Design the outboard axle stub of a driven wheel. The drive enters from the other side, so this end only carries load. Two per machine, 12 a year.

The datum is the outer face of the wheel's hub. The hub is 140 mm in diameter and has an 80 mm bore, 160 mm deep, with two keyways 22 mm wide along its whole length. A bearing of 80 × 140 × 40 mm starts 42 mm outside the face; its inner ring turns with the wheel and must have a shoulder, less than 101 mm in diameter. A closed cover leaves room up to 87 mm from the face.

The bearing's load reaches 40 kN when the tyre scrubs sideways. The wheel can only leave its housing after this part has been drawn out sideways, through a 180 mm hole. Fitters do that in the field.

Turned from heat-treated 42CrMo4 bar, because every surface that matters is round and shares one axis.

The shank fills the hub's 160 mm and is 0.09 mm over its bore, so it is pressed in. Retaining compound stays out, since it would add to the pull that draws the stub. The press makes 80 MPa, and 40 kN on the bearing shifts that by under 30 MPa, so it holds alone. It passes no torque, so it needs no key. A collar 100 mm in diameter and 42 mm long seats on the hub's face and gives the bearing its shoulder. The 80.02 mm journal holds the turning inner ring tight. The end stands at 82 mm, 5 mm short of the cover.

The bearing's middle is 62 mm from the hub: 40 kN × 62 mm = 2.5 kNm, or 49 MPa in 80 mm of steel.

A press fit needs a way out, so the end has an M36 thread, 55 mm deep, for a puller. The fit presses with 210 GPa × 0.09 / (2 × 80) × (1 − 80² / 140²) = 80 MPa on the 33,100 mm² between the keyways. At a friction of 0.12 to 0.2 it takes 320 to 530 kN to draw. An M20 screw would carry only 238 kN, even in grade 12.9; an M36 screw of grade 10.9 carries 678 kN. The hole ends 5 mm outside the hub's face, so the shank stays solid. With the bearing off, a 60 t hollow ram then draws the stub against the hub's face. The surface is blackened, since paint would spoil the fits.

The model, in CadQuery:

```python
"""Wheel stub."""

import math
import cadquery as cq

PRESS = 0.09  # on diameter; pressed in without retaining compound
LEAD_IN = 1
PITCH = {3: 0.5, 5: 0.8, 6: 1, 8: 1.25, 10: 1.5, 12: 1.75, 16: 2, 20: 2.5, 27: 2, 30: 3.5, 36: 4}
HUB_L = 160
HUB_BORE = 80
FRONT_BEARING_BORE, FRONT_BEARING_W = 80, 40
STUB_COLLAR_D, STUB_COLLAR_L, PULLER, PULLER_THREAD = 100, 42, 36, 55  # the press takes up to 530 kN to draw


def turned(*profile):
    """A piece of revolution about z, through corners (r, z)."""
    return cq.Workplane("XZ").polyline(profile).close().revolve(360, (0, 0), (0, 1))


def tap_hole(d, depth):
    """The room of a blind tapped hole under z = 0: the thread, then its core hole and the drill's point."""
    pitch = PITCH[d]
    core, end = (d - pitch) / 2, depth + 3 * pitch
    point = core / math.tan(math.radians(59))
    return turned((0, 0), (d / 2, 0), (d / 2, -depth), (core, -depth), (core, -end), (0, -end - point))


r, collar, end = (HUB_BORE + PRESS) / 2, STUB_COLLAR_D / 2, STUB_COLLAR_L + FRONT_BEARING_W
journal = FRONT_BEARING_BORE / 2 + 0.01  # m5

result = turned(
    (0, -HUB_L),
    (r - 2, -HUB_L),
    (r, -HUB_L + 2),
    (r, 0),
    (collar, 0),
    (collar, STUB_COLLAR_L),
    (journal, STUB_COLLAR_L),
    (journal, end - LEAD_IN),
    (journal - LEAD_IN, end),
    (0, end),
).cut(tap_hole(PULLER, PULLER_THREAD).translate((0, 0, end)))
```
